After a motor's coils are wound, each slot has to be shut toward the rotor, and the two coils in it, which belong to different phases, kept apart.

Requirements:
- The slot is lined. The liner's two lips form the seat, 3.2 mm apart; at the seat the lined slot is 8.5 mm wide, and it widens outward.
- The liner's floor lies 12.9 mm above the seat.
- A lane 2.6 mm wide stays free between the coils, in the middle of the slot.
- The core is 65 mm long. The coils' end turns stand 11 mm beyond it at each end, and the next part begins 14.5 mm beyond.
- The piece goes in lengthwise, from one end.
- Up to 720 V between phases, 133 °C, then resin impregnation.
- 144,000 pieces a year.

One tee does both jobs: the head shuts the slot and the fin parts the phases. A flat strip and a separate divider would mean two insertions per slot. It is injection-moulded in PPS with 40% glass, which stays stiff at 133 °C and takes the impregnation.

The head is 8 mm wide and 1 mm thick. It has 0.25 mm of play on each side in the 8.5 mm slot and covers 2.4 mm of each liner lip. The fin is 1.3 mm thick at its root and tapers by 0.7° a side for draft, so it runs in the 2.6 mm lane without scraping the wire. It rises to 12.7 mm above the seat, 0.2 mm short of the liner's floor.

At 87 mm long it reaches 11 mm beyond the core at each end, so the end turns are parted too. Rounded ends on head and fin help it start into the slot.

The model, in FreeCAD:

```python
"""Slot wedge. A tee: the head shuts the slot, and the fin stands in the lane between the coils."""

import math

import FreeCAD as App
import Part
from FreeCAD import Vector

SLOT_FROM = 37
LINER = 0.3
WEDGE_THICK = 1
WEDGE_WIDE = 8
WEDGE_LENGTH = 87
FIN_THICK = 1.3
FIN_TO = 50

high = FIN_TO - SLOT_FROM - LINER

head = Part.makeBox(WEDGE_LENGTH, WEDGE_WIDE, WEDGE_THICK,
                    Vector(-WEDGE_LENGTH / 2, -WEDGE_WIDE / 2, 0))
corners = [e for e in head.Edges if e.BoundBox.ZLength > WEDGE_THICK / 2]
head = head.makeFillet(2, corners)

# The fin: a tapered straight run with half a cone at each end
fin_high = high - WEDGE_THICK
r_low = FIN_THICK / 2
r_top = r_low - fin_high * math.tan(math.radians(0.7))
x_end = (WEDGE_LENGTH - 1 - FIN_THICK) / 2

section = Part.makePolygon([
    Vector(-x_end, -r_low, WEDGE_THICK),
    Vector(-x_end, r_low, WEDGE_THICK),
    Vector(-x_end, r_top, high),
    Vector(-x_end, -r_top, high),
    Vector(-x_end, -r_low, WEDGE_THICK),
])
run = Part.Face(section).extrude(Vector(2 * x_end, 0, 0))

end = Part.makeCone(r_low, r_top, fin_high, Vector(0, x_end, WEDGE_THICK), Vector(0, 0, 1), 180)
right = end.rotated(Vector(0, 0, 0), Vector(0, 0, 1), -90)
left = end.rotated(Vector(0, 0, 0), Vector(0, 0, 1), 90)
fin = run.multiFuse([right, left]).removeSplitter()

result = head.fuse(fin).removeSplitter()
Part.show(result)
```
